This gear takes the first reduction in a toy's drive, 3 to 1, and hands on to the second. It turns at 3,300 rpm on a fixed 2 mm steel pin, between two ribs 7.6 mm apart. Counting from the inner rib, its driver has module 0.5 teeth at 3.8 to 7.4 mm: either a 10-tooth motor pinion 10 mm away, or a 36-tooth PA6 idler 16.2 mm away. It drives a 36-tooth PA6 wheel, 11.5 mm away and lying at 0.2 to 3.2 mm, with up to 7.3 mN·m. The module is greased and closed. 200,000 a year.

A 3 to 1 step from ten teeth gives 30, and the next centre distance of 11.5 mm leaves ten teeth for the small end. I mould both in one piece, so no joint has to carry the torque. Acetal runs well on the PA6 wheel that it drives; against an acetal motor pinion it relies on the grease and the light load.

The wheel is 3.6 mm wide, thinned to a 1.2 mm web to cool evenly. The pinion's teeth run 1.5 mm into the wheel, down to that web. At 7.3 mN·m they carry 7.3 / 2.5 = 2.9 N.

Ten teeth undercut easily, so the pinion is shifted by +0.3 and the wheel by −0.3. The bore is 2.16 mm, which leaves 0.9 mm under the pinion's tooth roots. At 7.2 mm long, the gear floats by 0.4 mm.

The part in CadQuery (millimetres):

```python
"""First gear; z = 0 is the free end of its small teeth, 0.2 mm from the inner rib, and Z points to the outer rib."""

import math
import cadquery as cq

MODULE = 0.5
BACKLASH = 0.1
SHIFT = 0.3  # pinions plus, wheels minus
PINION = 10
FIRST = 30
GEAR_PIN = 2.0
INNER_ROW, OUTER_ROW = (15.2, 18.2), (18.8, 22.4)  # the two rows of gears, from the module's middle; the inner rib ends at 15.0
GEAR_WEB = 1.2
HUB = 4.4


def involute(teeth, z=0):
    """Outline of spur teeth of 20 degrees at height z; the first points along X."""
    shift, angle = SHIFT if teeth == PINION else -SHIFT, math.radians(20)
    pitch = MODULE * teeth / 2
    base, root, tip = pitch * math.cos(angle), pitch + MODULE * (shift - 1.25), pitch + MODULE * (shift + 0.95)

    def flank(r, side, k):
        """The point at radius r on the side (-1 behind, 1 ahead) of tooth k."""
        roll = math.acos(min(1, base / r))
        half = (MODULE * (math.pi / 2 + 2 * shift * math.tan(angle)) - BACKLASH / 2) / (2 * pitch)
        half += math.tan(angle) - angle - math.tan(roll) + roll
        a = 2 * math.pi * k / teeth + side * half
        return r * math.cos(a), r * math.sin(a)

    middle = (base + tip) / 2
    outline = cq.Workplane("XY", origin=(0, 0, z)).moveTo(*flank(root, -1, 0))
    for k in range(teeth):
        outline = (
            outline.lineTo(*flank(base, -1, k))
            .threePointArc(flank(middle, -1, k), flank(tip, -1, k))
            .lineTo(*flank(tip, 1, k))
            .threePointArc(flank(middle, 1, k), flank(base, 1, k))
            .lineTo(*flank(root, 1, k))
            .lineTo(*flank(root, -1, k + 1))
        )
    return outline.close()


# Z is the distance from the inner row's face
low, high = (x - INNER_ROW[0] for x in OUTER_ROW)
rim = MODULE * FIRST / 2 - 2
depth = (high - low - GEAR_WEB) / 2

gear = involute(FIRST, low).extrude(high - low)
for floor in (low, high - depth):
    recess = cq.Workplane("XY", origin=(0, 0, floor)).circle(rim).circle(HUB / 2).extrude(depth)
    gear = gear.cut(recess)

gear = gear.union(involute(PINION).extrude(low + 1.5))
gear = gear.faces("<Z").workplane(origin=(0, 0, 0)).hole(GEAR_PIN + 2 * 0.08)

result = gear
```
